Four of these, 160 a year, hold up a writing desk with a bookcase on it, in full view in a period room. Each stands on the floor and carries a 66 mm square post whose flat end is 566 mm up; on the common axis that end has a 35 mm socket, 19 deep, and a 16.3 mm bore, 142 deep, for half of a 280 mm M16 rod set in epoxy. When the desk is pushed and a foot catches, 400 N acts sideways at the floor, and the weight on one leg can reach 800 N; the maker's lathe takes 650 mm.

The sideways push decides the slim places. I turn the leg from cherry, which takes crisp rings and coves, and stain and varnish it. With its 18 mm spigot it is 584 mm long, so it fits the lathe. The spigot is 34.9 mm across and only centres the leg. The rod's hole goes 140 mm below the shoulder, and there the profile stays above 50 mm, leaving about 18 mm of wood round the steel.

Below the rod the wood works alone. The ankle of the long taper is about 41.6 mm across at 185 mm up: 400 x 185 = 74 Nm gives 10.5 MPa, against a strength of about 85. The necks near the foot are thinner, 37 to 39 mm, but have a shorter lever. No ring exceeds 66 mm, so the leg doesn't stand out past its post. Three fine scribed lines finish the turning.

CAD program (CadQuery, mm):

```python
"""Leg."""

import math

import cadquery as cq

FIT = 0.1  # the spigot's play in its socket, measured on the diameter
LEG = 566
POST = 66
SPIGOT = 35
SPIGOT_L = 18
ROD_L = 280
ROD_HOLE = 16.27
LEG_SHAPE = [(0, 0, 0), (45, 0, 16), (52, 27, 40), (31, 57, 35), (73, 95, 35), (35, 122, 7), (68, 142, 12), (43, 162, 25),
             (41, 185, 200), (67, 365, 900), (63, 427, 45), (53, 441, 1), (70, 452, 9), (55, 463, 3), (66, 495, 4),
             (51, 504, 4), (61, 508, 3), (61, 512, 3), (57, 514.5, 1), (62, 517, 4), (62, 523, 4), (58, 525.5, 1),
             (63, 528, 4), (63, 534, 4), (59, 536.5, 1), (63, 539, 4), (63, LEG, 0)]
SCRIBES, SCRIBE_W = [(43.5, 37), (55.5, 104), (55, 151)], 0.8  # root diameter and height of the fine lines


def outline(shape):
    """Half the outline of a turning: x is the radius, y the height."""
    points = [cq.Vector(d / 2, z) for d, z, _ in shape]
    line = cq.Workplane("XZ").moveTo(points[0].x, points[0].y)
    for before, corner, after, (_, _, r) in zip(points, points[1:], points[2:], shape[1:-1]):
        u, v = (before - corner).normalized(), (after - corner).normalized()
        half = u.getAngle(v) / 2
        start = corner + u * (r / math.tan(half))
        middle = corner + (u + v).normalized() * (r / math.sin(half) - r)
        end = corner + v * (r / math.tan(half))
        line = line.lineTo(start.x, start.y).threePointArc((middle.x, middle.y), (end.x, end.y))
    return line.lineTo(points[-1].x, points[-1].y)


def turning(shape):
    return outline(shape).lineTo(0, shape[-1][1]).close().revolve(360, (0, 0, 0), (0, 1, 0))


leg = turning(LEG_SHAPE)
leg = leg.union(cq.Workplane("XY", origin=(0, 0, LEG)).circle((SPIGOT - FIT) / 2).extrude(SPIGOT_L))
leg = leg.cut(cq.Workplane("XY", origin=(0, 0, LEG - ROD_L / 2)).circle(ROD_HOLE / 2).extrude(ROD_L))
for d, z in SCRIBES:
    leg = leg.cut(cq.Workplane("XY", origin=(0, 0, z)).circle(POST).circle(d / 2).extrude(SCRIBE_W))

result = leg
```
